Four battery-test channels in one case share a 200 V supply, and this conductor brings its positive pole, 52 A in all, from outside the rear panel to each of them. Measured from the case's centre line and the panel's outer face, the channels' M4 terminals, with 12 mm flanges, stand 47 mm inside at x = -166, -79, 8 and 95; the way out is an insulated slot 18 mm wide and 5.6 mm high at x = 158, its lower edge 0.3 mm below the flanges' tops, and a removable link is bolted on from above with M5, 42 mm outside. The negative conductor, 12 mm wide, runs parallel 67 mm inside the panel and leaves at x = 184; air inside is warmer than the hall's 40 °C, and the yearly need is 480.

One conductor has to join four terminals in a row and then turn out through the rear. It is cut as a flat L from 5 mm copper, so there is no joint in the current's path, and tinned so that its contact faces do not oxidise.

- **Section, 12 x 5 mm:** at the M5 thread, its weakest place, (12 - 5) x 5 = 35 mm² remain, and 52 / 35 = 1.5 A/mm². Even with the full current over its whole path of about 0.41 m, it would make only 0.3 W.
- **Thickness:** 5 mm passes the 5.6 mm slot and holds six turns of M5 thread. The link's bolt needs no nut, so it can be undone from above with one tool.
- **Width:** 12 mm covers the terminals' flanges and leaves 8 mm of air to the negative conductor alongside, and 14 mm where both run to the rear.
- **Terminal holes:** 4.5 mm for M4 screws, which allows for small errors in where the terminals are soldered.

The part in CadQuery (millimetres):

```python
"""Plus bar. y counts from the channel boards' front edge, so the rear panel's outer face is at y = 604; z counts from the tops of the terminals' flanges."""

import cadquery as cq

CLEAR = {3: 3.4, 4: 4.5, 5: 5.5, 6: 6.6, 8: 9}
CASE_D = 700
BOARD_Y = 96
CHANNEL_XS = tuple(-166 + 87 * k for k in range(4))
BAR_W = 12
BAR_T = 5
BAR_YS = (557, 537)
BAR_XS = (158, 184)
TAB_LONG = 42
TAB_END = 8

pole = 0

x, y, half, start = BAR_XS[pole], BAR_YS[pole], BAR_W / 2, CHANNEL_XS[0] - TAB_END
tab = CASE_D - BOARD_Y + TAB_LONG

bar = (
    cq.Workplane("XY")
    .polyline([
        (start, y - half),
        (x + half, y - half),
        (x + half, tab + TAB_END),
        (x - half, tab + TAB_END),
        (x - half, y + half),
        (start, y + half),
    ])
    .close()
    .extrude(BAR_T)
    .edges(cq.selectors.NearestToPointSelector((x + half, y - half, BAR_T / 2)))
    .fillet(half)
    .edges(cq.selectors.NearestToPointSelector((x - half, y + half, BAR_T / 2)))
    .fillet(BAR_T)
)

bar = (
    bar.faces(">Z")
    .workplane(origin=(0, 0, 0))
    .pushPoints([(at, y) for at in CHANNEL_XS])
    .hole(CLEAR[4])
    .pushPoints([(x, tab)])
    .hole(5)
)

result = bar
```
